Please design the body of a 26 g indoor drone, 50,000 a year. Datum: its centre on the floor, y forward, z up.

- Motors: four upright 6 x 15 mm cans at x, y = ±23, lower faces at z = 1. Leads leave a 4 mm boss below, with 4.25 x 3.2 mm plugs already on.
- Propellers: 31 mm, blades at z = 16.9 to 19.7, to be ducted.
- Control board: on grommets with 2.8 mm bores, at (0, 18) and (±18, 0), squeezed between z = 22.6 and 25. Its connectors hang to z = 18.1.
- Camera bracket: underside at z = 25, with 2.9 mm recesses 0.5 mm deep at (0, 18) and (0, 24).
- Flanged 1.4 x 4 mm self-tapping screws come down at all four points.
- Battery: 11.2 x 6.2 x 49 mm, in from behind by hand.

Walls hit the rim with 12.5 N. Any mould has two halves, no slides.

Wall hits call for a body that bends and recovers, so it is one injection moulding in PP, drawn along z.

Each duct has a 32 mm throat, which leaves the blades about 0.6 mm, and a 0.75 mm wall from z = 13 to 21. Three spokes carry the motor socket, which is 8 mm outside and reaches the floor as a foot.

A drafted bore can't grip a can along its length. Three straight ribs on a 5.88 mm circle do so over 13.5 mm, while the bore around them clears the can. A slot 4.1 mm wide at the foot lets the 3.2 mm thick plug out.

The battery slides under two beams with flat skids, up to a wall at y = 24. A strap bowed up 0.7 mm springs it against the skids.

Posts 2.8 mm thick fit the grommets and recesses, with 1.15 mm pilot holes for the screws. The edges of slots and strap lean 3°, so that the mould halves can shut on each other without slides.

CAD program (build123d, mm):

```python
"""Frame."""

import functools
import math
from build123d import *

UP = (Align.CENTER, Align.CENTER, Align.MIN)
DOWN = (Align.CENTER, Align.CENTER, Align.MAX)
DRAFT = 0.6  # degrees, on all tall moulded walls
SLOPE = math.tan(math.radians(DRAFT))
SHUT_OFF = 3  # degrees, on the edges of windows through which one half of a mould shuts on the other
LEAN = math.tan(math.radians(SHUT_OFF))
ARM = 23  # from the middle to each motor, along x and along y
DECK = 21  # the ducts' lips and the tops of the bridges
DUCT_Z = 13  # the lower edge of ducts and spokes
DUCT_BORE, DUCT_LIP, DUCT_WALL = 32, 37, 0.75
BELL_Z, LIP_H = 17.5, 0.5  # the mouth flares from BELL_Z up
THROAT_DRAFT = 1.5  # degrees
THROAT_TAPER = math.tan(math.radians(THROAT_DRAFT)) * (BELL_Z - DUCT_Z)
SPOKES, SPOKE_W, SPOKE_RIDGE, SPOKE_SIDE = 3, 2.2, 0.9, 0.6
SPOKE_H = (2.0, 1.2)  # at the socket, at the duct
SPOKE_FLARE, SPOKE_FLARE_L = 0.4, 0.8  # each end widens, so that it is no notch in a crash
LEAD_SPOKE = 240  # the bearing of the spoke that carries the leads, in the front right duct
SOCKET_OD, SOCKET_TOP, SOCKET_FOOT_R = 8, 15.5, 1.0
SOCKET_BORE, SOCKET_LEAD_IN = 6.05, 0.2  # at the ledge; the drafted bore clears the can
SOCKET_GRIP, RIB_LEAD_IN = 5.88, 1  # three ribs with straight crests grip the 6 mm can from end to end; between the spokes the wall gives
RIB_LAND, RIB_H, RIB_FLANK = (0.45, 0.1), 0.5, 30  # the crest narrows from the ledge to the lead-in, which gives the flanks their draft
RIB_AT = 180 / SPOKES
LEDGE_Z, LEDGE_HOLE = 1.0, 4.4  # the can stops on this ledge, with its shaft's tip level with the ducts' lips
SLOT_W, SLOT_TOP = 4.1, 10  # SLOT_W at the foot: it lets the plug and leads out of the socket
EYE_FROM, EYE_TO, EYE_OUT, EYE_T = 5.2, 9.2, 2.3, 0.9  # the lead clip's frame, along and across its spoke
WINDOW_L, WINDOW_FROM, WINDOW_TO = 2.2, 0.1, 1.55
HOOK_L, HOOK_GAP, HOOK_T = 2.0, 1.4, 0.75  # the hook under the window
MOUNT_PITCH = 25.5  # the whoop standard's square of mounts, turned 45 degrees
POST_R = MOUNT_PITCH / math.sqrt(2)
BRIDGE_T, BRIDGE_H, BRIDGE_L = 0.9, 3, 16
TAIL_Y = -24.5  # the rear bridge
NOSE_Y, NOSE_WALL, NOSE_WALL_Z = 24, (13.2, 1.0), 9  # the wall between the front ducts stops the cell, and carries the camera's second post
POST_D, PILOT_D, PILOT_L, WEB_T = 2.8, 1.15, 4.5, 0.8
SEAT_D, SEAT_H = 4.4, 1.6  # the grommets' seats lift the controller, so that a USB plug passes over the duct
WEB_W, WEB_HOLE, WEB_HOLE_AT = 2.8, 1.1, (17.0, 3.7)  # the flat web of each side bridge
PEG_W, PEG_H, PEG_TIP = 1.2, 1.2, 22.5  # a canopy hooks over these pegs
BAY_W, BAY_H, BAY_TOP = 11.4, 6.2, 12.6  # takes a 1S stick cell
BEAM_Y, BEAM_T, BEAM_TOP, BEAM_L = 10.5, 1.0, 14.4, 27
BEAM_DIP = (13.4, 16.8)  # the dip in each beam's top, at BEAM_TOP and at DECK
RAIL_T, RAIL_H = 0.8, 2  # the rails give too, and spare the strap
STRAP_L, STRAP_T, STRAP_BOW = 9, 0.8, 0.7  # STRAP_L at its crest: the strap is bowed up, and springs the cell against the beams with 10 N
STRAP_LEAD_IN = (1.5, 0.4)  # along and down, at its rear edge
SKID_W, SKID_LAND, SKID_T, SKID_ANGLE = 9, 1.8, 0.8, 30  # each beam bears on the cell with a flat skid, whose turned-up heel leads the cell in
SKID_RISE = (2.3, 1.2)  # front, rear
BAY_FLOOR = BAY_TOP - BAY_H
RAIL_IN = BAY_W / 2 + SLOPE * (BEAM_TOP - BAY_FLOOR)
PCB_T = 0.8
GROMMET_FLANGE = 0.8
GROMMET_H = 2 * GROMMET_FLANGE + PCB_T
SEAT_Z = DECK + SEAT_H
SCREW_D = 1.4
SCREW_PITCH = 0.45
MOUNT_T = 1.4
MOUNT_Z = SEAT_Z + GROMMET_H
MOUNT_PILOT_L = 0.5
POSTS = [(0, POST_R), (-POST_R, 0), (POST_R, 0)]  # the board's rear ear stays empty, and the battery leads pass under it
MOUNT = Pos(0, POST_R, MOUNT_Z)
MOUNT_SCREWS = [(0, 0), (0, NOSE_Y - POST_R)]
SCREWS = [*[MOUNT * Pos(x, y, MOUNT_T) for x, y in MOUNT_SCREWS], *[Pos(x, y, MOUNT_Z) for x, y in POSTS[1:]]]  # two clamp the camera mount, two seat on the side posts


def duct_inside(out=0.0):
    """The air side of a duct, as a face to turn about z; out moves it into the wall."""
    r = DUCT_BORE / 2 + out
    with BuildSketch(Plane.XZ) as section:
        with BuildLine():
            throat = Line((r, DUCT_Z), (r + THROAT_TAPER, BELL_Z))
            bell = TangentArc(throat @ 1, (DUCT_LIP / 2 - DUCT_WALL + out, DECK), tangent=throat % 1)
            Polyline(bell @ 1, (0, DECK), (0, DUCT_Z), throat @ 0)
        make_face()
    return section.sketch


@functools.cache
def duct_room():
    """All that a duct encloses, to the middle of its wall."""
    with BuildPart() as room:
        revolve(duct_inside(DUCT_WALL / 2), Axis.Z)
    return room.part


def socket_room():
    """The room for a motor: a drafted bore from the ledge to the lead-in, less the three ribs."""
    mouth = SOCKET_BORE / 2 + SLOPE * (SOCKET_TOP - LEDGE_Z)
    spread = RIB_H * math.tan(math.radians(RIB_FLANK))
    with BuildPart() as rib:
        for z, crest, land in ((LEDGE_Z, SOCKET_GRIP / 2, RIB_LAND[0]), (SOCKET_TOP - RIB_LEAD_IN, SOCKET_GRIP / 2, RIB_LAND[1]), (SOCKET_TOP, mouth + SOCKET_LEAD_IN / 2, RIB_LAND[1])):
            with BuildSketch(Plane.XY.offset(z)):
                Polygon((crest, land / 2), (crest, -land / 2), (crest + RIB_H, -land / 2 - spread), (crest + RIB_H, land / 2 + spread), align=None)
        loft(ruled=True)
    with BuildPart() as room:
        with BuildSketch(Plane.XZ.rotated((0, 0, RIB_AT))):
            Polygon((0, LEDGE_Z), (SOCKET_BORE / 2, LEDGE_Z), (mouth, SOCKET_TOP - 2 * SOCKET_LEAD_IN), (mouth + SOCKET_LEAD_IN, SOCKET_TOP), (0, SOCKET_TOP), align=None)
        revolve(axis=Axis.Z)
        with PolarLocations(0, SPOKES, RIB_AT):
            add(rib.part, mode=Mode.SUBTRACT)
    return room.part


def lead_slot():
    """The slot in a socket's side, from the motor's axis outward."""
    lead_side, top = Plane.XY.rotated((0, 0, LEAD_SPOKE)), SLOT_W / 2 - LEAN * SLOT_TOP
    with BuildPart() as slot:
        with BuildSketch(Plane(origin=(0, 0, 0), x_dir=lead_side.y_dir, z_dir=lead_side.x_dir)) as outline:
            Polygon((-SLOT_W / 2, 0), (SLOT_W / 2, 0), (top, SLOT_TOP), (-top, SLOT_TOP), align=None)
            fillet(outline.vertices().group_by(Axis.Y)[-1], SOCKET_FOOT_R)
        extrude(amount=SOCKET_OD)
    return slot.part


def frame_pod():
    """One duct with its spokes, motor socket and lead clip, about the motor's axis."""
    outer = DUCT_BORE / 2 + DUCT_WALL
    eye_mid = (EYE_FROM + EYE_TO) / 2
    with BuildPart() as spoke:
        for r, high, flare in ((SOCKET_BORE / 2, SPOKE_H[0], 2 * SPOKE_FLARE), (SOCKET_OD / 2 + SPOKE_FLARE_L, SPOKE_H[0], 0),
                               (DUCT_BORE / 2 - SPOKE_FLARE_L, SPOKE_H[1], 0), (DUCT_BORE / 2 + DUCT_WALL / 2, SPOKE_H[1] + SPOKE_FLARE, SPOKE_FLARE)):
            with BuildSketch(Plane.YZ.offset(r)):
                half = [(SPOKE_W / 2 + flare, DUCT_Z), (SPOKE_W / 2 + flare, DUCT_Z + SPOKE_SIDE), (SPOKE_RIDGE / 2 + flare, DUCT_Z + high)]
                Polygon(*half, *[(-y, z) for y, z in reversed(half)], align=None)
        loft(ruled=True)
    with BuildPart() as pod:
        # duct
        with BuildSketch(Plane.XZ):
            with BuildLine():
                wall = Line((outer, DUCT_Z), (outer + THROAT_TAPER, BELL_Z))
                flare = TangentArc(wall @ 1, (DUCT_LIP / 2, DECK - LIP_H), tangent=wall % 1)
                Polyline(flare @ 1, (DUCT_LIP / 2, DECK), (0, DECK), (0, DUCT_Z), wall @ 0)
            make_face()
        revolve(axis=Axis.Z)
        revolve(duct_inside(), Axis.Z, mode=Mode.SUBTRACT)
        # spokes
        with PolarLocations(0, SPOKES):
            add(spoke.part)
        # socket
        with BuildSketch(Plane.XZ) as socket:
            Polygon((LEDGE_HOLE / 2, 0), (SOCKET_OD / 2 - SLOPE * DUCT_Z, 0), (SOCKET_OD / 2, DUCT_Z),
                    (SOCKET_OD / 2 - SLOPE * (SOCKET_TOP - DUCT_Z), SOCKET_TOP), (LEDGE_HOLE / 2, SOCKET_TOP), align=None)
            fillet(socket.vertices().group_by(Axis.Y)[0].sort_by(Axis.X)[-1], SOCKET_FOOT_R)
        revolve(axis=Axis.Z)
        add(socket_room(), mode=Mode.SUBTRACT)
        add(lead_slot(), mode=Mode.SUBTRACT)
        # lead clip: a frame beside the spoke, and a hook under its window
        lead_side = Plane.XY.rotated((0, 0, LEAD_SPOKE))
        with BuildSketch(lead_side.offset(DUCT_Z)):
            with Locations((eye_mid, EYE_OUT / 2)):
                RectangleRounded(EYE_TO - EYE_FROM, EYE_OUT, 0.4)
        extrude(amount=EYE_T)
        with BuildSketch(Plane(origin=lead_side.x_dir * eye_mid, x_dir=lead_side.y_dir, z_dir=lead_side.x_dir)):
            toe, heel, tip = DUCT_Z - HOOK_GAP, WINDOW_TO - LEAN * HOOK_GAP, WINDOW_FROM + LEAN * HOOK_GAP
            Polygon((WINDOW_TO, DUCT_Z), (heel, toe), (tip, toe), (tip, toe - HOOK_T), (EYE_OUT, toe - HOOK_T), (EYE_OUT, DUCT_Z), align=None)
        extrude(amount=HOOK_L / 2, both=True)
        add(clip_window(), mode=Mode.SUBTRACT)
    return pod.part


def clip_window():
    """The window through the spoke, and the room under it, which narrows down to the lead clip's hook."""
    with BuildPart() as window:
        with BuildSketch(Plane.XY.rotated((0, 0, LEAD_SPOKE)).offset(DUCT_Z)) as outline:
            with Locations(((EYE_FROM + EYE_TO) / 2, (WINDOW_FROM + WINDOW_TO) / 2)):
                Rectangle(WINDOW_L, WINDOW_TO - WINDOW_FROM)
        extrude(amount=-HOOK_GAP, taper=SHUT_OFF)
        extrude(outline.sketch, SPOKE_H[0])
    return window.part


def beam_dip():
    """The room over the cradle's beams, where the board's underside parts hang."""
    with BuildPart() as dip:
        for z, wide, more in zip((BEAM_TOP, DECK), BEAM_DIP, (0.1, 0.45)):
            with BuildSketch(Plane.XY.offset(z)):
                Rectangle(wide, 2 * (BEAM_Y + more) + BEAM_T)
        loft(ruled=True)
    return dip.part


def strap_bow(z):
    """What lies between the height z and the strap's bow over it."""
    half = BAY_W / 2 - STRAP_T
    with BuildPart() as bow:
        with BuildSketch(Plane.XZ):
            with BuildLine():
                ThreePointArc((-half, z), (0, z + STRAP_BOW), (half, z))
                Line((half, z), (-half, z))
            make_face()
        extrude(amount=STRAP_L, both=True)
    return bow.part


def strap_block():
    """The cradle's strap, before the cell's bay is cut through it. Its sides have draft, and its front and rear edges lean."""
    with BuildPart() as block:
        for z in (BAY_FLOOR - STRAP_T, BEAM_TOP):
            with BuildSketch(Plane.XY.offset(z)):
                Rectangle(2 * (RAIL_IN + RAIL_T - SLOPE * (BEAM_TOP - z)), STRAP_L + 2 * LEAN * (z - BAY_FLOOR - STRAP_BOW))
        loft(ruled=True)
        fillet(block.edges().filter_by(Axis.Y).group_by(Axis.Z)[0], STRAP_T / 2)
        add(strap_bow(BAY_FLOOR - STRAP_T), mode=Mode.SUBTRACT)
    return block.part


def skid_sole(y, rise):
    """The sole of the skid under the beam at y, seen from the side: a flat land, and a heel that is turned up toward the rear."""
    toe = y + BEAM_T / 4
    return [(toe, BAY_TOP), (toe - SKID_LAND, BAY_TOP), (toe - SKID_LAND - rise / math.tan(math.radians(SKID_ANGLE)), BAY_TOP + rise)]


def skid(y, rise):
    sole = skid_sole(y, rise)
    with BuildPart() as piece:
        with BuildSketch(Plane.YZ):
            Polygon(*reversed(sole), *[(u, z + SKID_T) for u, z in sole], align=None)
        extrude(amount=SKID_W / 2, both=True)
    return piece.part


SKIDS = list(zip((BEAM_Y, -BEAM_Y), SKID_RISE))


@functools.cache
def make_frame():
    with BuildPart() as bay:
        with BuildSketch(Plane.XY.offset(BAY_FLOOR)):
            Rectangle(BAY_W, 2 * STRAP_L)
        extrude(amount=BEAM_TOP - BAY_FLOOR, taper=-DRAFT)
        add(strap_bow(BAY_FLOOR), mode=Mode.SUBTRACT)
    with BuildPart() as strap:
        add(strap_block())
        add(bay.part, mode=Mode.SUBTRACT)
        with BuildSketch(Plane.YZ):
            crest = BAY_FLOOR + STRAP_BOW
            Polygon((-STRAP_L / 2, crest - STRAP_LEAD_IN[1]), (2 * STRAP_LEAD_IN[0] - STRAP_L / 2, crest + STRAP_LEAD_IN[1]), (-STRAP_L / 2, crest + STRAP_LEAD_IN[1]), align=None)
        extrude(amount=BAY_W / 2 - STRAP_T, both=True, mode=Mode.SUBTRACT)
    with BuildPart() as beams:
        with BuildSketch(Plane.XY.offset(DECK)):
            with GridLocations(0, 2 * BEAM_Y, 1, 2):
                Rectangle(BEAM_L, BEAM_T)
        extrude(amount=BAY_TOP - DECK, taper=DRAFT)
        with BuildSketch(Plane.XZ):  # their ends rise into the ducts' walls
            Polygon((BEAM_DIP[0] / 2, BAY_TOP), (BEAM_L / 2, BAY_TOP), (BEAM_L / 2, DUCT_Z + BEAM_T), align=None)
            mirror(about=Plane.YZ)
        extrude(amount=ARM, both=True, mode=Mode.SUBTRACT)
        add(beam_dip(), mode=Mode.SUBTRACT)
        add([skid(y, rise) for y, rise in SKIDS])
    with BuildPart() as pods:
        with Locations((ARM, ARM)):
            add(frame_pod())
        mirror(about=Plane.YZ)
        mirror(about=Plane.XZ)
    with BuildPart() as frame:
        # bridges from duct to duct: one under each post, and the rear one
        with BuildSketch(Plane.XY.offset(DECK)):
            with Locations((0, POST_R), (0, TAIL_Y)):
                Rectangle(BRIDGE_L, BRIDGE_T)
            with Locations((POST_R, 0), (-POST_R, 0)):
                Rectangle(BRIDGE_T, BRIDGE_L)
        extrude(amount=-BRIDGE_H, taper=DRAFT)
        # the wall at the cell's nose, and a rib that ties its post to the front one
        with BuildSketch(Plane.XY.offset(DECK)):
            with Locations((0, NOSE_Y)):
                Rectangle(*NOSE_WALL)
        extrude(amount=NOSE_WALL_Z - DECK, taper=DRAFT)
        with BuildSketch(Plane.XY.offset(DECK)):
            with Locations((0, (POST_R + NOSE_Y) / 2)):
                Rectangle(BRIDGE_T, NOSE_Y - POST_R)
        extrude(amount=-BRIDGE_H, taper=DRAFT)
        with BuildSketch(Plane.XY.offset(DECK)):
            with GridLocations(2 * POST_R + BRIDGE_T - WEB_W, 0, 2, 1):
                Rectangle(WEB_W, BRIDGE_L)
            with Locations(*POSTS):
                Circle(SEAT_D / 2)
            with GridLocations(2 * WEB_HOLE_AT[0], 2 * WEB_HOLE_AT[1], 2, 2):
                Circle(WEB_HOLE / 2, mode=Mode.SUBTRACT)
        extrude(amount=-WEB_T)
        with BuildSketch(Plane.XY.offset(DECK)):
            with GridLocations(POST_R + PEG_TIP, 0, 2, 1):
                SlotOverall(PEG_TIP - POST_R, PEG_W)
        extrude(amount=-PEG_H)
        # posts: three with a grommet's seat, and the nose post. The two under the camera mount end in its pilots
        with Locations(*[(x, y, DECK) for x, y in POSTS]):
            Cone(POST_D / 2 - SLOPE * BRIDGE_H, POST_D / 2, BRIDGE_H, align=DOWN)
            Cone(SEAT_D / 2, SEAT_D / 2 - SLOPE * SEAT_H, SEAT_H, align=UP)
            Cone(POST_D / 2 + SLOPE * (MOUNT_Z - DECK), POST_D / 2, MOUNT_Z - DECK, align=UP)
        with Locations((0, NOSE_Y, DECK)):
            Cylinder(POST_D / 2 + SLOPE * (MOUNT_Z - DECK), WEB_T, align=DOWN)
            Cone(POST_D / 2 + SLOPE * (MOUNT_Z - DECK), POST_D / 2, MOUNT_Z - DECK, align=UP)
        with Locations(*[MOUNT * Pos(x, y) for x, y in MOUNT_SCREWS]):
            Cone(POST_D / 2, POST_D / 2 - 0.05, MOUNT_PILOT_L, align=UP)
        with Locations(*[(x, y, DECK) for x, y in POSTS]):
            Cylinder(PILOT_D / 2 - SLOPE * PILOT_L, BRIDGE_H, align=DOWN, mode=Mode.SUBTRACT)
        with Locations(*[(x, y, MOUNT_Z + MOUNT_PILOT_L) for x, y in [*POSTS, (0, NOSE_Y)]]):
            Cone(PILOT_D / 2 - SLOPE * PILOT_L, PILOT_D / 2, PILOT_L, align=DOWN, mode=Mode.SUBTRACT)
        with Locations(*[MOUNT * Pos(x, y, MOUNT_PILOT_L) for x, y in MOUNT_SCREWS], *SCREWS[len(MOUNT_SCREWS):]):
            Cone(PILOT_D / 2, SCREW_D / 2, SCREW_PITCH, align=DOWN, mode=Mode.SUBTRACT)
        # cradle: two beams over the cell, two rails beside it, a strap under it
        add(beams.part)
        with BuildSketch(Plane.XY.offset(BEAM_TOP)):
            with GridLocations(2 * RAIL_IN + RAIL_T, 0, 2, 1):
                Rectangle(RAIL_T, 2 * BEAM_Y)
        extrude(amount=-RAIL_H)
        add(strap.part)
        # ducts
        with GridLocations(2 * ARM, 2 * ARM, 2, 2):
            add(duct_room(), mode=Mode.SUBTRACT)
        add(pods.part)
    return frame.part


result = make_frame()
```
